- Lies between two neighbouring cells in a clamped row of sixteen, and gives way as the cells swell with age.
- Each cell is 24 mm thick, with a face 174 mm wide and 165 mm high. Its upright edges are rounded by 2 mm.
- The cells are pressed together to a pitch of 25.5 mm and then strapped, so 1.5 mm is left between two faces. Welded links on top rely on this pitch.
- Late in life, swelling may press the row with 17 kN.
- The part must keep its place while the row is stacked by hand, and through 2 g of shaking in transport.
- Nothing may stand out beyond the cells' faces, where insulating sheets and straps lie close.
- Temperature: -10 to 50 °C around the battery, somewhat more between the cells.
- Yearly need: 3,750,000.

With bare cells face to face, any swelling would go straight into the end plates and straps. A 2 mm pad of firm foam is squeezed to the 1.5 mm gap, or 25%, so it holds the cells from the first day. Until it reaches 40% it can give another 0.3 mm, which adds up to 15 x 0.3 = 4.5 mm along the row.

- **Size:** 166 x 157 mm, set 4 mm in from each edge of the cell's face. It stays on the flat between the rounded edges even if it is stuck on 2 mm off centre, and can't reach the sheets outside.
- **Pressure:** 17,000 N / (166 x 157 mm²) = 0.65 MPa late in life. A soft sealing sponge would be pressed flat long before that, hence a firm grade.
- **Making:** die cut from adhesive-backed sheet. A plain rectangle with 4 mm corners suits almost four million a year, and the adhesive holds it while the row is stacked.

The part in OpenSCAD (millimetres):

```openscad
// Cushion.

$fn = 96;

CELL_W = 174;
CELL_H = 165;
CUSHION_T = 2;
CUSHION_IN = 4;

module oblong(w, h, r, grow = 0) {
    offset(r = r + grow)
        square([w - 2 * r, h - 2 * r], center = true);
}

linear_extrude(CUSHION_T)
    oblong(CELL_W, CELL_H, 8, -CUSHION_IN);
```
